Two toothed belts in a robot forearm need setting at assembly, then must hold for years. Design the piece that carries the idler; 600 a year.

Each belt is 9 wide, 3 mm pitch, on two 30-tooth pulleys with centres 285 or 270 apart. It's one tooth, 3 mm, longer than the direct path. Its middle runs 13.35 above a flat aluminium face. The idler is a sealed bearing, 20 x 32 x 10, pressing on the belt's smooth back from outside.

The only fixing is one M4 thread in that face, right through the 9 mm wall. It lies 60 along from one pulley and 15 to the side of the line through both centres, toward the run that is pressed. A cover leaves 22 above the face. The fitter works from the open side with hand tools.

With one thread and little room, an eccentric hub does both jobs: turning it sets the belt, and its screw then locks it. A slotted slide would need a second fixing.

The hub is turned from 42CrMo4 and its bearing seat ground. A 24 mm foot lifts the bearing 8.35 off the face, which centres it on the belt, and the 20 mm journal follows. Total height is 18.35, under the 22 available.

The screw hole is 4.5 off centre. The idler then presses the belt in by about 11.6 to 20.6 mm, which takes up 1.5 to 4.6 mm of length, on either side of the 3 mm needed.

The M4 head sinks 5 mm into the hub, leaving 1.4 mm of wall to the journal. A 3.5 mm blind hole opposite takes a pin, with which the fitter holds the setting while tightening.

The part in build123d (millimetres):

```python
"""Tensioner hub. A pin in the small hole turns it about its screw, which then clamps it; its throw takes up 1.5 to 4.6 of the belt's length."""

import math
from build123d import *

TIGHT = 0.02
LEAD = 0.5  # chamfer at the mouth of a seat
PULLEY_FACE = 10.3
PULLEY_RIM = (1.8, 1.2)
SHAFT_BEARING = (8, 16, 5)
TENSIONER_BEARING = (20, 32, 10)
FORE_HALF = 54
OUTER_BEARING_AT = 52
PULLEY_HUB = 4
ECCENTRIC = 4.5
X, Y, Z = Vector(1, 0, 0), Vector(0, 1, 0), Vector(0, 0, 1)
CUT = Mode.SUBTRACT
CLEARANCE = {3: 3.4, 4: 4.5, 5: 5.5, 6: 6.6, 8: 9, 10: 11, 12: 13.5, 16: 18}
COUNTERBORE = {3: 6.2, 4: 8.2, 5: 9.8, 6: 11, 8: 15, 10: 18, 12: 20}
POINT = math.tan(math.radians(31))  # a 118 degree drill's point, per mm of radius


def seat(x, y, z, normal=Z):
    """A face at a point; its z is the normal, its x lies along the link's x (or y, if the normal does)."""
    return Plane((x, y, z), x_dir=Y if abs(normal.X) > 0.9 else X, z_dir=normal)


def broken(profile):
    """A turned profile of (diameter, z, chamfer) as (radius, z) points, with its chamfers cut."""
    points, out = [Vector(p[0] / 2, p[1]) for p in profile], []
    for k, (here, row) in enumerate(zip(points, profile)):
        size = row[2] if len(row) > 2 else 0
        out += [here + (other - here).normalized() * size for other in (points[k - 1], points[(k + 1) % len(points)])] if size else [here]
    return [(p.X, p.Y) for p in out]


def turned(profile, plane=Plane.XY):
    """A profile of (diameter, z, chamfer) revolved about the plane's normal."""
    section = Face(Wire.make_polygon([(r, 0, z) for r, z in broken(profile)]))
    return plane * Solid.revolve(section, 360, Axis.Z)


def cut_at(places, tool):
    add([place * tool for place in places], mode=CUT)


def drilled(places, d, depth, blind=False):
    cut_at(places, turned([(0, 0), (d, 0), (d, -depth), (0, -depth - blind * POINT * d / 2)]))


def passed(places, m, depth, sunk=0):
    """Clearance holes for screws, counterbored by sunk."""
    head = [(COUNTERBORE[m], 0), (COUNTERBORE[m], -sunk), (CLEARANCE[m], -sunk)] if sunk else [(CLEARANCE[m], 0)]
    cut_at(places, turned([(0, 0), *head, (CLEARANCE[m], -depth), (0, -depth)]))


def journal_d(bearing):
    return bearing[0] + TIGHT / 2


EDGE = 0.3  # chamfer on small pieces
SUNK = {3: 3.5, 4: 5, 5: 5.5, 6: 7.5}  # depth of a counterbore
HUB_AT = OUTER_BEARING_AT + SHAFT_BEARING[2]
BELT_AT = HUB_AT + PULLEY_HUB + PULLEY_RIM[1] + PULLEY_FACE / 2
TENSIONER_Z = tuple(BELT_AT - FORE_HALF + way * TENSIONER_BEARING[2] / 2 for way in (-1, 1))
TENSIONER_HUB = [(0, 0), (TENSIONER_BEARING[0] + 4, 0, EDGE), (TENSIONER_BEARING[0] + 4, TENSIONER_Z[0], EDGE), (journal_d(TENSIONER_BEARING), TENSIONER_Z[0]),
                 (journal_d(TENSIONER_BEARING), TENSIONER_Z[1], LEAD), (0, TENSIONER_Z[1])]

with BuildPart() as hub:
    add(turned(TENSIONER_HUB))
    passed([seat(-ECCENTRIC, 0, TENSIONER_Z[1]).location], 4, TENSIONER_Z[1], SUNK[4])
    drilled([seat(ECCENTRIC + 1, 0, TENSIONER_Z[1]).location], 3.5, 6, blind=True)

result = hub.part
```
